- Coupling ball for a 500 kg site cart behind a transport robot.
- The cart's coupling takes a 50 mm ball to ISO 1103 and swings and tips on it.
- Datum: top of the spacer the ball stands on. Ball centre 43 above it.
- Below the datum: spacer 31 high with a 20.5 bore, arm 9.5 thick with a 21 hole, washer 3, M20 self-locking nut 24 high.
- Pull: up to 850 N, level, either way along the robot.
- The nut is tightened from below with hand tools, and someone must be able to hold the ball still.
- Wear from the coupling, grit, damp.
- 100 pieces yearly.

Ball, neck, flange and shank are all round about one axis, so I turn the piece whole from C45 bar. That avoids a joint in the line of pull.

The shank is 20 mm across and 72 mm long. Spacer, arm, washer and nut take 67.5 mm of it. Its weakest section is the first thread, 81 mm below the ball's centre. If clamping gave no help at all, 850 N x 81 mm on a 16.9 mm core would make 145 MPa, still well under the steel's yield. The 29 mm neck is far stronger and leaves the coupling room to tip. Blends of 5 mm radius join it to ball and flange.

The flange, 52 mm across and 7 mm thick, spreads the load on the spacer. Two flats, 46 mm apart, are milled on it for a spanner. The top of the ball is turned flat. Polishing and chrome plating resist wear and rust.

The part in FreeCAD (millimetres):

```python
"""Tow ball. Its origin is under the flange."""

import math
import FreeCAD as App
import Part
from FreeCAD import Vector

BALL_Z = 423
BALL_D = 50
BALL_NECK = 29
BALL_FLANGE = 52
BALL_FLANGE_T = 7
HITCH_Z = 349
SLEEVE_H = 31
SHANK_L = 72
BALL_FLATS = 46


def ball_profile():
    """The shank's points from its tip and the head's edges from its top, each up to the flange's rim."""
    centre, r, neck, rim, blend = BALL_Z - HITCH_Z - SLEEVE_H, BALL_D / 2, BALL_NECK / 2, BALL_FLANGE / 2, 5
    drop = math.sqrt((r + blend) ** 2 - (neck + blend) ** 2)
    shank = [Vector(x, 0, z) for x, z in [(8, -SHANK_L), (10, 2 - SHANK_L), (10, 0), (rim - 1, 0), (rim, 1)]]

    top = Vector(9, 0, centre + math.sqrt(r ** 2 - 9 ** 2))
    ball_end = Vector((neck + blend) * r / (r + blend), 0, centre - drop * r / (r + blend))
    neck_top = Vector(neck, 0, centre - drop)
    neck_bottom = Vector(neck, 0, BALL_FLANGE_T + blend)
    flange_start = Vector(neck + blend, 0, BALL_FLANGE_T)
    flange_end = Vector(rim - 2, 0, BALL_FLANGE_T)
    rim_top = Vector(rim, 0, BALL_FLANGE_T - 2)

    # points halfway along the hollow arcs
    half = math.acos((neck + blend) / (r + blend)) / 2
    upper_mid = Vector(neck + blend - blend * math.cos(half), 0, centre - drop + blend * math.sin(half))
    reach = blend * (1 - math.sqrt(0.5))
    lower_mid = Vector(neck + reach, 0, BALL_FLANGE_T + reach)

    head = [
        Part.Arc(top, Vector(r, 0, centre), ball_end).toShape(),
        Part.Arc(ball_end, upper_mid, neck_top).toShape(),
        Part.makeLine(neck_top, neck_bottom),
        Part.Arc(neck_bottom, lower_mid, flange_start).toShape(),
        Part.makeLine(flange_start, flange_end),
        Part.makeLine(flange_end, rim_top),
    ]
    return shank, head, top, rim_top


shank, head, top, rim_top = ball_profile()
outline = Part.makePolygon([rim_top, *reversed(shank), Vector(0, 0, -SHANK_L), Vector(0, 0, top.z), top])
profile = Part.Face(Part.Wire(head + outline.Edges))
ball = profile.revolve(Vector(0, 0, 0), Vector(0, 0, 1), 360)

flats = [
    Part.makeBox(10, BALL_FLANGE, BALL_FLANGE_T, Vector(x, -BALL_FLANGE / 2, 0))
    for x in (-BALL_FLATS / 2 - 10, BALL_FLATS / 2)
]
ball = ball.cut(flats)

result = ball
Part.show(result)
```
